The lift of a wafer robot hangs between two round plates, a foot below and a flange above. A stiff spine joins them at one side and sets their facing surfaces 416 mm apart. We need a member that holds the same distance at the far side, at two places.

Take the body's vertical axis as datum. The spine's screws lie at y = +137.5. The new members stand at x = ±80, y = -118, where each plate is 12 mm thick and has a 6.6 mm hole, countersunk on its outer face. A thin round cover closes the body at 158 mm radius, and nothing may touch it.

When the lift stalls against its end stop with 1000 N, each member sees about 110 N, push or pull. The air is clean and dry. We use 50 a year.

The job is to keep a distance, so a plain round bar does it: 6061-T6, 16 mm in diameter, sawn a little long and faced square in the lathe to the spine's 416 mm. Each end is tapped M6, 16 mm deep, for a countersunk screw through the plate.

Strength doesn't set the diameter. At the tapped end 201 - 28 = 173 mm² remains, and 110 N gives 0.6 MPa. Buckling would take π² × 69,000 × 3217/416² = 12.7 kN. What 16 mm gives is a 5 mm wall round the M6 thread and a flat shoulder for the plate to pull against.

The rod's centre lies √(80² + 118²) = 142.6 mm from the axis, so its outer side reaches 150.6 mm and clears the cover by 7.4 mm. Length is the one size that matters: a rod longer or shorter than the spine would tilt the plates. A saw can miss by a few tenths of a millimetre, so the lathe brings each rod within 0.05 mm of the spine's length. Over the 137.5 + 118 = 255.5 mm from the spine's screws to the rods, that tilts a plate by about 0.01°.

The part in build123d (millimetres):

```python
"""Tie rod. The origin is the centre of its lower end, on the foot, not the body's axis; z points up."""

from build123d import *

SPINE_H = 416
TIE_ROD = 16
PITCH = {3: 0.5, 4: 0.7, 5: 0.8, 6: 1, 8: 1.25, 10: 1.5, 16: 2}
UP = (0, 0, 1)
DOWN = (0, 0, -1)
ON_BASE = (Align.CENTER, Align.CENTER, Align.MIN)


def aim(point, way):
    """The place of a screw or drill that goes in at point along way."""
    return Plane(point, z_dir=-Vector(way)).location


def profile(points, edge=0.5):
    """Half the section (radius, z) of a round piece, anticlockwise, with its square outer corners chamfered."""
    corners = []
    for a, b, c in zip(points[-1:] + points[:-1], points, points[1:] + points[:1]):
        before, after = Vector(b) - Vector(a), Vector(c) - Vector(b)
        size = min(edge, before.length / 2.5, after.length / 2.5)
        if size and b[0] > 0 and before.normalized().cross(after.normalized()).Z > 0.99:
            corners += [Vector(b) - before.normalized() * size, Vector(b) + after.normalized() * size]
        else:
            corners.append(Vector(b))
    return Face(Wire.make_polygon([(p.X, 0, p.Y) for p in corners]))


def hole(points, way, d, depth, sink=0, thread=0, pitch=0, blind=False, reamed=False):
    """Holes from points along way. sink: a 90 degree countersink of that diameter. A blind thread or reamed hole has its pilot beyond it."""
    mouth = [(sink / 2, 0), (d / 2, (d - sink) / 2)] if sink else [(d / 2, 0)]
    core, beyond = ((d - pitch) / 2, 2.5 * pitch) if thread else (d / 2 - 0.1, 0.6)
    end = [(core, -depth), (core, -depth - beyond), (0, -depth - beyond - 0.6 * core)] if blind and (thread or reamed) else [(0, -depth - 0.3 * d * blind)]
    cutter = Solid.revolve(profile([(0, 0), *mouth, (d / 2, -depth), *end], 0), 360, Axis.Z)
    with Locations(*[aim(p, way) for p in points]):
        add(cutter, mode=Mode.SUBTRACT)


def tap(m, points, way, depth, blind=True, pitch=None):
    hole(points, way, m, depth, thread=m, pitch=pitch or PITCH[m], blind=blind)


with BuildPart() as rod:
    Cylinder(TIE_ROD / 2, SPINE_H, align=ON_BASE)
    tap(6, [(0, 0, 0)], UP, 16)
    tap(6, [(0, 0, SPINE_H)], DOWN, 16)

result = rod.part
```
